Squeezed from both sides, paper flour packs tend to climb out of a gripper. This part stops them from above.

It sits on the inner face of an upright gripper plate, 5 thick. Take the plate's lower edge as zero height and the gripper's middle as zero length. The plate has two 6.6 holes at height 105, at 150 and 640 along. The packs' tops are at 84. Above, air cylinders begin at 115. Across, the next plate is 92 away when the gripper is shut.

Four packs, each 171 long, stand in line from 0 to 684, and all four must be held down. Thrown upward at 14 m/s², they push with 56 N in all. Packs mustn't be torn by it. The gripper holds eight such parts, which makes 480 a year.

With 56 N to resist, stiffness is no issue, and the part can be as plain as possible: 40 x 15 flat bar in 6061, sawn to 670, tapped and rounded at its edges.

The 40 side reaches out over the packs, nearly half their width of 90, so a pack can't tip past it. It still leaves 52 to the next plate. The 15 side stands upright. Centred on the holes at 105, it spans 97.5 to 112.5, which is 13.5 above the packs and about 2 under the cylinders. Packs in their proper place don't touch it.

It runs from 10 to 680 along the plate, so it covers all four packs but for 10 at the inner end and 4 at the outer. A bar of 570, with its threads equally far from both ends, would start at 110. The first pack's middle, at 85.5, would then lie 24.5 short of it, and that pack's inner end could tip up.

Two M6 threads, 13 deep and 490 apart, sit in the back face, 140 from the inner end and 40 from the outer. On the gripper's other half the same bar is turned end for end; the wrong way round, it would stick out 96 past the packs. The screws come through the plate from outside, and their heads, at 105, stay above any packs on that side. Black anodising keeps bare aluminium from marking the paper. The sawn ends stand over packs, which sharp edges could tear, so all the bar's edges are rounded to 2 before it is anodised.

CAD program (build123d, mm):

```python
"""Presser bar. It keeps the packs from riding up between the gripper's plates.

X runs along the bar from midway between its threads, which lies 395 from the gripper's middle. Y points up, from height 105.
Z runs from the bar's free side, at 0, to its back face on the plate, at 40.
"""

import math
from typing import NamedTuple
from build123d import *

PRESSER = (40, 15)
PRESSER_Y = (10, 680)  # from the gripper's middle; it starts well before the first pack's middle
PRESSER_MID = 395  # midway between the plate's two holes
PRESSER_EDGE = 2  # round on all edges, so they don't tear the packs
PRESSER_BOLT = 490
UP = (0, 0, 1)
PITCH = {3: 0.5, 4: 0.7, 5: 0.8, 6: 1, 8: 1.25, 10: 1.5, 12: 1.75, 16: 2, 20: 2.5, 24: 3}
DRILL_POINT = 0.6  # height of a 118 degree point over its radius
CUTTER_R = 10  # inside corners of milled lanes


class Eye(NamedTuple):
    """A circle that an outline runs round."""
    x: float
    y: float
    r: float


class Holes(NamedTuple):
    """A pattern of drilled, tapped or reamed holes. way points out of the metal; depth is the metal's if they go through."""
    kind: str
    spots: list
    way: tuple
    d: float
    depth: float
    through: bool = False
    pitch: float = 0
    sink: float = 0

    @property
    def lead(self):
        return self.pitch or PITCH[self.d]

    @property
    def drill(self):
        return round((self.d - {"tap": self.lead if self.kind == "tap" else 0, "ream": 0.2, "drill": 0}[self.kind]) * 20) / 20

    @property
    def sized_depth(self):
        return self.depth + self.through * (2.2 * self.lead if self.kind == "tap" else 1)

    @property
    def drill_depth(self):
        return self.sized_depth + {"tap": 2.5 * self.lead if self.kind == "tap" else 0, "ream": 0.6, "drill": 0}[self.kind]


class Seat(NamedTuple):
    """A milled round face or bore. over: stock above the spot; had: the hole that is there already; lead: its chamfer; spigot: the round that is left standing."""
    spots: list
    way: tuple
    d: float
    depth: float = 0
    over: float = 0
    had: float = 0
    lead: float = 0
    fit: bool = False
    spigot: float = 0


class Lane(NamedTuple):
    """A milled oblong between two levels of a plane."""
    x: tuple
    y: tuple
    top: float
    bottom: float
    plane: Plane = Plane.XY

    @property
    def way(self):
        return tuple(self.plane.z_dir * math.copysign(1, self.top - self.bottom))


def polar(r, angle):
    return Vector(r * math.cos(math.radians(angle)), r * math.sin(math.radians(angle)))


def grid(xs, ys, zs):
    return [(x, y, z) for x in xs for y in ys for z in zs]


def both(size, about=0):
    return about - size, about + size


def at(spot, way):
    return Location(Plane(spot, z_dir=way))


def tapped(spots, way, thread, depth, through=False, pitch=0):
    return Holes("tap", spots, way, thread, depth, through, pitch)


def contour(nodes):
    """A face from an anticlockwise list of corners (x, y, radius) and Eyes."""
    count, runs, edges = len(nodes), [], []
    centres = [Vector(n[0], n[1]) for n in nodes]
    radii = [n.r if isinstance(n, Eye) else 0 for n in nodes]
    for i in range(count):
        j = (i + 1) % count
        step = centres[j] - centres[i]
        out = math.degrees(math.atan2(step.Y, step.X) + math.asin((radii[i] - radii[j]) / step.length)) - 90
        runs.append([centres[i] + polar(radii[i], out), centres[j] + polar(radii[j], out), out])
    for i, node in enumerate(nodes):
        before, after = runs[i - 1], runs[i]
        turn = (after[2] - before[2]) % 360
        if radii[i]:
            edges.append(Edge.make_three_point_arc(before[1], centres[i] + polar(radii[i], before[2] + turn / 2), after[0]))
        elif len(node) > 2:
            turn -= 360 * (turn > 180)
            r, back = math.copysign(node[2], turn), node[2] * math.tan(math.radians(abs(turn) / 2))
            before[1], after[0] = centres[i] - polar(back, before[2] + 90), centres[i] + polar(back, after[2] + 90)
            edges.append(Edge.make_three_point_arc(before[1], before[1] - polar(r, before[2]) + polar(r, before[2] + turn / 2), after[0]))
    face = Face(Wire(edges + [Edge.make_line(a, b) for a, b, _ in runs if (a - b).length > 1e-6]))
    return face if face.normal_at().Z > 0 else -face


def oblong(xs, ys, r=0):
    return contour([(x, y, r) if r else (x, y) for x, y in ((xs[0], ys[0]), (xs[1], ys[0]), (xs[1], ys[1]), (xs[0], ys[1]))])


def prism(face, z0, z1, edge=0, plane=Plane.XY):
    """A straight extrusion between two levels of a plane, with both ends rounded."""
    with BuildPart() as body:
        extrude(face, amount=z1 - z0, dir=UP)
        if edge:
            fillet(body.edges().group_by(Axis.Z)[0] + body.edges().group_by(Axis.Z)[-1], edge)
    return plane.location * Pos(0, 0, z0) * body.part


def chamfered(profile):
    """The points of a half section (r, z); a third number chamfers that corner."""
    points = []
    for before, corner, after in zip(profile[-1:] + profile[:-1], profile, profile[1:] + profile[:1]):
        here = Vector(*corner[:2])
        points += [here + (Vector(*n[:2]) - here).normalized() * corner[2] for n in (before, after)] if len(corner) > 2 else [here]
    return [(p.X, p.Y) for p in points]


def spun(profile):
    """A half section turned about Z."""
    return Solid.revolve(Face(Wire.make_polygon([(r, 0, z) for r, z in chamfered(profile)])), 360, Axis.Z)


def cutters(feature):
    if isinstance(feature, Lane):
        return [prism(oblong(feature.x, feature.y, CUTTER_R), *sorted((feature.top, feature.bottom)), plane=feature.plane)]
    r = feature.d / 2
    if isinstance(feature, Seat) and feature.spigot:
        core = feature.spigot / 2
        tool = spun([(core - feature.lead, 0), (core, -feature.lead), (core, -feature.depth), (r, -feature.depth), (r, 0)])
    elif isinstance(feature, Seat):
        mouth = [(r + feature.lead, 0), (r, -feature.lead)] if feature.lead else [(r, feature.over)]
        tool = spun([(0, feature.over), *mouth, (r, -feature.depth), (0, -feature.depth)])
    else:
        core, end = (feature.drill / 2 if feature.kind == "tap" else r), feature.drill_depth
        mouth = [(feature.sink / 2, 0), (r, r - feature.sink / 2)] if feature.sink else [(r, 0)]
        thread = [(r, -feature.sized_depth), (core, -feature.sized_depth)] if feature.kind == "tap" else []
        tool = spun([(0, 0), *mouth, *thread, (core, -end), (0, -end - core * DRILL_POINT)])
    return [at(spot, feature.way) * tool for spot in feature.spots]


def machine(*features):
    """Cuts the features out of the part that is being built."""
    for feature in features:
        add(cutters(feature), mode=Mode.SUBTRACT)


def plate(face, t, *features, edge=0):
    """A flat piece cut from plate, with its holes. edge: the round on all its outer edges."""
    with BuildPart() as part:
        extrude(face, amount=t, dir=UP)
        if edge:
            fillet(part.edges(), edge)
        machine(*features)
    return part.part


PRESSER_ENDS = tuple(y - PRESSER_MID for y in PRESSER_Y)
PRESSER_THREADS = tapped(grid(both(PRESSER_BOLT / 2), [0], [PRESSER[0]]), UP, 6, 13)

result = plate(oblong(PRESSER_ENDS, both(PRESSER[1] / 2)), PRESSER[0], PRESSER_THREADS, edge=PRESSER_EDGE)
```
